This plate closes the top of the left half of folding binoculars and carries its hinge arm. Zero is the hinge axis at the plate's outer face; this half lies at negative x.

- Housing: end face 2.9 mm down. Its register is three arcs joined by tangents, centres (−37.4, −11.9), (−42.7, −28.6), (−56.6, −22.0), radii 13.9, 12.5, 15.5. M2 holes at (−37.3, 0.3), (−30.6, −25.9), (−68.6, −15.5).
- Eyepiece: thread 21 × 0.5 at (−35, −13).
- Hinge: a 9.02 mm bush pressed in at zero, with a 1.5 mm dowel at (−5.8, 0). The right plate's 20 mm knuckle lies 1.9 to 3.5 mm down.
- Swing from flat: 44° toward −y, 14° toward +y, stopped against the right plate's mirrored arm at 4.5 N·m.
- Neck strap, 9 × 1.5 mm: pulls up with 75 N at the outer corner.

4,000 a year, used in rain.

Plate, arm and strap ear come as one hot stamping in brass CW617N, with 7° draft and rounded rims. The fitting faces are then milled and the holes bored.

The plate is 3.5 mm thick. A 0.6 mm recess fits the register with 0.03 mm clearance, and three countersunk holes take the screws. The knuckle is cut to 1.6 mm, so it passes the lower one with 0.3 mm to spare.

The arm's shoulders lie 22° and 7° from the y axis, half of each swing, because the other arm mirrors them. They meet between 10.2 and 12 mm radius: 4.5 N·m there is 405 N on about 5.6 mm², or 72 MPa.

The ear has an 11.5 × 2.5 mm slot behind a 2 mm bar. Taken as simply supported, the bar sees 131 N·mm and about 75 MPa.

The model, in CadQuery:

```python
"""Left top plate. The left plates have the outer knuckles, the right ones the inner."""

import math
import cadquery as cq

TOP, BOTTOM = 1, -1


def polar(r, angle):
    return cq.Vector(r * math.cos(math.radians(angle)), r * math.sin(math.radians(angle)), 0)


PRISM_L = 36
SHIFT, SKEW = PRISM_L / 2, 24  # each prism moves the beam by SHIFT; the upper one lies at SKEW to x
EYE = cq.Vector(35, -13, 0)
MID = EYE - polar(SHIFT, SKEW + 90)


def spot(u, v):
    """A place in the body: u from the middle beam toward the objective, v toward the eyepiece."""
    return MID + polar(u, SKEW) + polar(v, SKEW + 90)


OBJ = spot(SHIFT, 0)
M2_FREE = 2.2
M2_SINK = 4.4
TICK_D, TICK_H = 1, 0.15  # scale marks
PLATE_T, RIM_DRAFT, RIM_R = 3.5, 7, 0.8
RECESS = 0.6
RECESS_PLAY = 0.03
FACE_Z = {BOTTOM: 10, TOP: 65.5}  # outer faces
RIM = 1.6  # beyond the housing
KNUCKLE_D, BOSS_D, LAP_T, LAP_PLAY, NOTCH_D = 20, 24, 1.6, 0.2, 3
ARM_FRONT, ARM_BLENDS = -8.5, (6, 9)
FOLD_IN, FOLD_OUT = 44, 14  # eye spacing 55 to 73
DATUM_R = (12.2, 14.5)  # mark for the dioptre scale
EAR_ANGLE, EAR_AT, EAR_SLOT, EAR_BAR, EAR_DROP, EAR_BLEND = 45, 2, (11.5, 2.5), 2, 1, 2  # for the strap, high over the centre of mass
END_Z = {end: z - end * (PLATE_T - RECESS) for end, z in FACE_Z.items()}
LOBES = [(spot(2, 19.7), 14.2), (MID, 12.8), (OBJ, 15.8)]  # corners at the lower end: centre, radius
DRAFT = 0.8
REGISTER = 0.3
SCREWS = [spot(7.5, 29.2), spot(-9.3, 8), spot(29.7, 2)]
TUBE_THREAD = 21
INDEX_ANGLE = 35
BUSH_D = 9
DOWEL_D = 1.5
DOWEL_AT = 5.8


def tick(a, b):
    """The room that a ball cutter sweeps from a to b."""
    r, length = TICK_D / 2, (b - a).Length
    k = r * math.sqrt(0.5)
    return (
        cq.Workplane(cq.Plane(origin=a, xDir=b - a, normal=(0, 0, 1)))
        .moveTo(-r, 0)
        .threePointArc((-k, k), (0, r))
        .lineTo(length, r)
        .threePointArc((length + k, k), (length + r, 0))
        .close()
        .revolve(360, (0, 0, 0), (1, 0, 0))
    )


def flank(a, b):
    """The flat side that touches two lobes: its outward normal, and its distance from the hinge."""
    way = b[0] - a[0]
    normal = polar(1, math.degrees(math.atan2(way.y, way.x) - math.acos((a[1] - b[1]) / way.Length)))
    return normal, normal.dot(a[0]) + a[1]


FLANKS = [flank(LOBES[k - 1], LOBES[k]) for k in range(3)]  # back, hinge side, front


def corners(z, grow):
    """Where the drafted sides would meet at height z, moved out by grow."""
    grow -= (z - END_Z[BOTTOM]) * math.tan(math.radians(DRAFT))
    pairs = zip(FLANKS, FLANKS[1:] + FLANKS[:1])
    up = cq.Vector(0, 0, 1)
    return [up.cross(n * (b + grow) - m * (a + grow)) * (1 / n.cross(m).z) for (n, a), (m, b) in pairs]


def blend(sketch, point, r):
    """Round the corner of the sketch that is nearest to the point."""
    nearest = cq.selectors.NearestToPointSelector(point)
    return sketch.reset().vertices(nearest).fillet(r).reset()


def section(z, grow):
    points = corners(z, grow)
    sketch = cq.Sketch().polygon(points + points[:1])
    for corner, (_, r) in zip(points, LOBES):
        sketch = blend(sketch, corner.toTuple(), r + grow)
    return sketch


EAR = cq.Location(
    corners(END_Z[TOP], -LOBES[2][1])[2] + polar(LOBES[2][1] + EAR_AT, EAR_ANGLE),
    cq.Vector(0, 0, 1),
    EAR_ANGLE - 90,
)  # middle of its slot; y outward
EAR_SIZE = [size + 2 * EAR_BAR for size in EAR_SLOT]


def ear_point(x, y):
    return (EAR * cq.Location((x, y, 0))).toTuple()[0]


def plate_blank():
    """The plate and its arm with the rounded rim; z = 0 is the middle of its thickness."""
    centre, r = corners(END_Z[TOP], -LOBES[0][1])[0], LOBES[0][1] + RIM
    back = flank((centre, r), (cq.Vector(0, 0, 0), BOSS_D / 2))[0]
    arm = [
        cq.Vector(0, ARM_FRONT, 0),
        cq.Vector(centre.x, ARM_FRONT, 0),
        centre + back * r,
        back * (BOSS_D / 2),
    ]
    outline = (
        section(END_Z[TOP], RIM)
        .polygon(arm + arm[:1])
        .circle(BOSS_D / 2)
        .push([EAR * cq.Location((0, -EAR_SIZE[1] / 4, 0))])
        .rect(EAR_SIZE[0], 1.5 * EAR_SIZE[1])
        .reset()
        .clean()
    )
    outline = blend(outline, (BOSS_D / 2, ARM_FRONT, 0), ARM_BLENDS[0])
    outline = blend(outline, (centre.x - r, ARM_FRONT, 0), ARM_BLENDS[1])
    for x in (-EAR_SIZE[0] / 2, EAR_SIZE[0] / 2):
        outline = blend(outline, ear_point(x, EAR_SIZE[1] / 2), EAR_SIZE[1] / 2)
        outline = blend(outline, ear_point(x, -EAR_AT), EAR_BLEND)
    return (
        cq.Workplane("XY")
        .placeSketch(outline)
        .extrude(PLATE_T / 2, taper=RIM_DRAFT)
        .faces(">Z")
        .edges()
        .fillet(RIM_R)
        .mirror("XY", union=True)
    )


STOP_ANGLES = (FOLD_IN / 2 - 90, 90 - FOLD_OUT / 2)  # shoulders that meet at the ends of the swing
NOTCHES = [polar(KNUCKLE_D / 2 + LAP_PLAY, a) + polar(NOTCH_D / 2, a + way * 90) for a, way in zip(STOP_ANGLES, (-1, 1))]

face = PLATE_T / 2

swing = (
    cq.Sketch()
    .polygon([
        cq.Vector(0, 0, 0),
        polar(BOSS_D, STOP_ANGLES[1]),
        cq.Vector(-BOSS_D, BOSS_D, 0),
        cq.Vector(-BOSS_D, -BOSS_D, 0),
        polar(BOSS_D, STOP_ANGLES[0]),
        cq.Vector(0, 0, 0),
    ])
    .circle(KNUCKLE_D / 2, mode="s")
    .push(NOTCHES)
    .circle(NOTCH_D / 2)
    .reset()
    .clean()
)
lap = cq.Workplane("XY", origin=(0, 0, face - LAP_T)).circle(KNUCKLE_D / 2 + LAP_PLAY).extrude(-PLATE_T)

# The milled outline of the housing's end
register = section(END_Z[TOP], RECESS_PLAY - REGISTER)
recess = cq.Workplane("XY", origin=(0, 0, -face)).placeSketch(register).extrude(RECESS)

part = (
    plate_blank()
    .cut(cq.Workplane("XY").placeSketch(swing).extrude(PLATE_T, both=True))
    .cut(lap)
    .cut(recess)
    .copyWorkplane(cq.Workplane("XY", origin=(0, 0, face)))
    .pushPoints([(0, 0)])
    .hole(BUSH_D)
    .pushPoints([(EYE.x, EYE.y)])
    .hole(TUBE_THREAD)
    .pushPoints([(s.x, s.y) for s in SCREWS])
    .cskHole(M2_FREE, M2_SINK, 90)
    .pushPoints([(DOWEL_AT, 0)])
    .hole(DOWEL_D)
)

ear_plane = cq.Plane(EAR)
strap_slot = cq.Workplane(ear_plane).slot2D(*EAR_SLOT).extrude(PLATE_T, both=True)
ear_drop = (
    cq.Workplane(ear_plane)
    .box(2 * EAR_SIZE[0], EAR_SIZE[1], 2 * EAR_DROP, centered=(True, False, True))
    .translate((0, 0, face))
)
datum = [EYE + polar(r, 90 + INDEX_ANGLE) + cq.Vector(0, 0, face + TICK_D / 2 - TICK_H) for r in DATUM_R]
part = part.cut(strap_slot).cut(ear_drop).cut(tick(*datum))

result = part.mirror("YZ")
```
